A cover is needed for the steering servo on a boat's stern, 100 a year, to keep waves, ropes and sun off it. The servo has a 54 mm square flange and a 50 mm round body, and stands 77 mm above its mounting block. A 6 mm lead leaves its top and ends in a plug 15 mm across, which must pass through when the cover is lifted off. The block is 68 × 74 mm with 10 mm corners, stepped in by 3.1 mm over its top 10 mm; the servo's axis is 3 mm aft of its middle, and on that axis an M4 thread enters each side, 5 mm below the top. A breaking wave pushes with about 40 N.

With so little load and so few pieces, a mould would take years to pay, so the cowl is printed in PA12 powder as one open box.

- **Fit:** the walls are 3 mm and drop 10 mm over the block's step, so the outside runs on flush. The gap to the step is only 0.1 mm a side, and powder printing strays by about 0.3 mm on such a width, so a cowl can come out 0.1 mm too tight: try each on its block, and file the inside of a tight one until it slips on. The step takes the wave's push, and two M4 screws only keep the cowl down.
- **Room:** 62 × 68 mm inside clears the servo's flange by 4 mm or more. The roof's inside is 92 mm above the block, which leaves 15 mm over the servo for the lead.
- **Lead:** a 16 mm hole in the roof lets the 15 mm plug through. A slit grommet then closes it round the lead.
- **Top edge:** rounded by 6 mm, so ropes slide off. The inside corner is sharp, which leaves 1.8 mm of wall at this edge. With the wave's 40 N spread over the roof it sees about 4 MPa, and printed PA12 bears some 45.

The part in FreeCAD (millimetres):

```python
"""Rudder cowl."""

import FreeCAD as App
import Part
from FreeCAD import Vector

STOCK_AFT = 40
RUDDER_HEAD, HEAD_REBATE, COWL_H, COWL_WALL = (68, 74, 124), 10, 95, 3
COWL_WAY = 16
X, Z = Vector(1, 0, 0), Vector(0, 0, 1)
SIDES = (1, -1)  # port, starboard


def plain(place, up, d, depth, above=2.0):
    """What a plain hole takes out of a piece."""
    return Part.makeCylinder(d / 2, depth + above, place + up * above, up * -1)


HEAD_MID = RUDDER_HEAD[1] / 2 - STOCK_AFT


def head_block(height, less=0.0):
    """The outline of the rudder head, raised from the foot of the rebate."""
    w, l = RUDDER_HEAD[0] - 2 * less, RUDDER_HEAD[1] - 2 * less
    block = Part.makeBox(w, l, height, Vector(-w / 2, HEAD_MID - l / 2, -HEAD_REBATE))
    return block.makeFillet(10 - less, [e for e in block.Edges if e.BoundBox.ZLength > height / 2])


cowl = head_block(COWL_H + HEAD_REBATE)
cowl = cowl.makeFillet(6, [e for e in cowl.Edges if abs(e.CenterOfMass.z - COWL_H) < 0.001])
cowl = cowl.cut(head_block(COWL_H + HEAD_REBATE - COWL_WALL, COWL_WALL))

for side in SIDES:
    cowl = cowl.cut(plain(Vector(side * RUDDER_HEAD[0] / 2, 0, -HEAD_REBATE / 2), X * side, 4.5, 4))
cowl = cowl.cut(plain(Vector(0, 0, COWL_H), Z, COWL_WAY, 5))

result = cowl
Part.show(result)
```
